- Seals a moulded cover to the open side of a robot's shoulder against coolant spray.
- The joint follows a teardrop: 92 mm radius above, 56 mm below, centres 108 mm apart, with straight flanks.
- Casting's land: flat, about 3.2 mm wide, its outer edge 0.2 mm outside the teardrop. Lugs start 3.3 mm inside it.
- Cover's rim: 3 mm wide.
- Gap: 2 mm as drawn. The cover is held by screws from the side, so nothing pulls it down, and errors in the holes can open the gap to 2.3 mm.
- The cover comes off for service and goes back on the same seal.
- 1,000 a year.

No screw can close this joint any further, so the seal must make up the error itself. A soft closed-cell foam does that, and it springs back when the cover is removed.

The free thickness follows from the gap. At 3 mm, the drawn gap squeezes it by a third. At 2.3 mm, (3 − 2.3) / 3 still leaves nearly a quarter. Foam of 2 mm would only touch at the drawn gap and would leak at the wider one.

The band is 3.4 mm wide. It covers the land from its outer edge and stops 0.1 mm short of the lugs. There are no screw eyes, since the screws pass through the cover's side, 6.5 mm out from the land, and miss the foam. They end in the sealed space, so each has a sealing washer under its head.

It is cut in one piece on a steel-rule die, so there is no butt joint to leak. The foam is self-adhesive on one face and sticks to the casting, so the band stays on the upright land when the cover comes off.

The part in CadQuery (millimetres):

```python
"""Shoulder gasket."""

import math
import cadquery as cq

CHEEK = (92, 56, 108)
LUG_IN = 3.3
SHOULDER_FOAM = 3


def teardrop(sizes, inset=0):
    large, small, length = sizes
    lean = math.asin((large - small) / length)
    u, v = math.cos(lean), -math.sin(lean)
    large, small = large - inset, small - inset
    return (
        cq.Workplane("XY")
        .moveTo(large * u, large * v)
        .threePointArc((0, large), (-large * u, large * v))
        .lineTo(-small * u, small * v - length)
        .threePointArc((0, -length - small), (small * u, small * v - length))
        .close()
    )


outline = teardrop(CHEEK, -0.2)
mouth = teardrop(CHEEK, LUG_IN - 0.1)
thick = SHOULDER_FOAM

result = outline.extrude(thick).cut(mouth.extrude(thick))
```
